Two slow servo shafts need a hard end stop each (600 a year). The part turns with a 6 mm steel shaft that has a flat 2.5 mm from its axis. It strikes fixed 3 mm pins whose centres lie 13.5 mm from the shaft's axis.

Contact must come when the part's striking line, set at 90 degrees to the way the flat faces (clockwise, seen from the gear), is 12.9 degrees short of the pin's centre. Along the shaft it has 5.1 mm, between a 0.5 mm steel shim on the housing and a gear hub. It also bears on that shim to limit the shaft's end play. The pins stand 5 mm out of the housing. A bracket wall passes 18.5 mm from the axis, and the head of a motor screw on it comes to 16.1 mm.

The drive's clutch lets through 0.30 N m at the shaft. Dry room air.

With a 3 mm wide arm and a 3 mm pin, the two centre lines are 3 mm apart at contact. At 13.5 mm radius that is the 12.9 degrees asked for, so the width is fixed. The pin touches 13.1 mm out; an arm 15 mm long covers it and clears the screw head on the bracket by 1 mm.

The force is 0.30/0.0131 = 23 N. At the hub's edge, 5.3 mm inward, the 3 × 5 mm section sees about 16 MPa, far below what 6061-T6 yields at. Fillets of 2.5 mm ease the root.

The hub is 16 mm across and 5 mm thick, which fills the axial room and gives the shim a broad face. An M3 set screw on the shaft's flat, at right angles to the arm, sets the angle without adjustment. The part also fits turned over, but then the arm points the opposite way, so check its side against the flat before the gear goes on. I mill the part from plate and anodise it, because it rubs on the shim.

The part in OpenSCAD (millimetres):

```openscad
// Stop arm.

$fn = 96;

SHAFT = 6;
ARM_HUB = 16;
ARM_T = 5;
ARM_L = 15;
STOP_PIN = 3;
eps = 0.01;

// Hole from the origin down along -z
module drilled(d, depth) {
    translate([0, 0, -depth])
        cylinder(d = d, h = depth + eps);
}

module outline() {
    difference() {
        // Fillets where the arm meets the hub
        offset(r = -2.5) offset(delta = 2.5) {
            circle(d = ARM_HUB);
            translate([-STOP_PIN / 2, 0])
                square([STOP_PIN, ARM_L]);
        }
        circle(d = SHAFT);
    }
}

module arm() {
    difference() {
        linear_extrude(height = ARM_T)
            outline();
        translate([ARM_HUB / 2, 0, ARM_T / 2])
            rotate([0, 90, 0])
                drilled(3, ARM_HUB / 2);
    }
}

arm();
```
